By hand alone, this ring must draw an underwater plug into its socket and hold it there. Lengths from the plug body's front face, forward positive.
- Socket: M13 x 0.75 internal thread round a tube 9.4 outside; the tube's end reaches back to 11.5 when mated.
- Plug core: stem 8.2 across up to 4.2, then a shoulder 9.45 across to 11.5. The ring goes on from behind, before the body is moulded, and cannot come off afterwards.
- Plug body behind: 17.4 across, face at 0; the ring must turn freely.
- Finger tight, wet hands, sea water and sand.
- 10,000 a year.

The thread must keep its shape under load in water, so PBT-GF30, moulded complete with its thread by two jaws that close round it.

A lip with an 8.4 mm bore turns on the 8.2 stem and pulls on the shoulder's rear face, 0.5 mm wide all round. Ahead of it the bore is 9.6 mm and widens slightly: it passes the shoulder and leaves room for the socket's tube. At the front end 1.1 mm of wall remains under the thread's root.

The grip is 17.4 mm across at its largest, level with the plug body, and ends at 11.5; the thread goes on to 18. A 0.5 mm radius eases the corner between them. Forty-eight flutes, 0.25 mm deep, give wet fingers a hold; they run out at the rear, so the grip leaves the cavity straight.

The model, in CadQuery:

```python
"""Locking sleeve."""

from math import radians, tan
import cadquery as cq

DRAFT, RIB_DRAFT = 0.8, 0.6
PLUG_D = 17.4
SLEEVE_FROM, GRIP_TO, SLEEVE_TO, FLUTES, FLUTE_D, FLUTE_DEPTH = 0.3, 11.5, 18, 48, 0.8, 0.25
SLEEVE_THREAD = 13
SLEEVE_LIP_TO = 3
SLEEVE_LIP_BORE = 8.4
SLEEVE_BORE = 9.6
SLEEVE_BLEND = 0.5


def lean(length, angle=DRAFT):
    return length * tan(radians(angle))


def make_sleeve():
    r, thread, grip = PLUG_D / 2, SLEEVE_THREAD / 2, GRIP_TO - SLEEVE_FROM
    sleeve = (
        cq.Workplane("XZ")
        .moveTo(SLEEVE_LIP_BORE / 2, SLEEVE_FROM)
        .lineTo(r - lean(grip) - 0.5, SLEEVE_FROM)
        .lineTo(r - lean(grip), SLEEVE_FROM + 0.5)
        .lineTo(r, GRIP_TO - 0.6)
        .lineTo(r - 0.6, GRIP_TO)
        .lineTo(thread + SLEEVE_BLEND, GRIP_TO)
        .tangentArcPoint((thread, GRIP_TO + SLEEVE_BLEND), relative=False)
        .lineTo(thread, SLEEVE_TO - 0.6)
        .lineTo(thread - 0.6, SLEEVE_TO)
        .lineTo(SLEEVE_BORE / 2 + lean(SLEEVE_TO - SLEEVE_LIP_TO, RIB_DRAFT), SLEEVE_TO)
        .lineTo(SLEEVE_BORE / 2, SLEEVE_LIP_TO)
        .lineTo(SLEEVE_LIP_BORE / 2, SLEEVE_LIP_TO)
        .close()
        .revolve(360, (0, 0, 0), (0, 1, 0))
    )
    flute_to = GRIP_TO - 1.2
    flute = cq.Solid.makeCone(FLUTE_D / 2 + lean(flute_to), FLUTE_D / 2, flute_to)
    flutes = (
        cq.Workplane("XY")
        .polarArray(r - FLUTE_DEPTH + FLUTE_D / 2, 180 / FLUTES, 360, FLUTES)
        .eachpoint(lambda loc: flute.moved(loc))
    )
    return sleeve.cut(flutes)


result = make_sleeve()
```
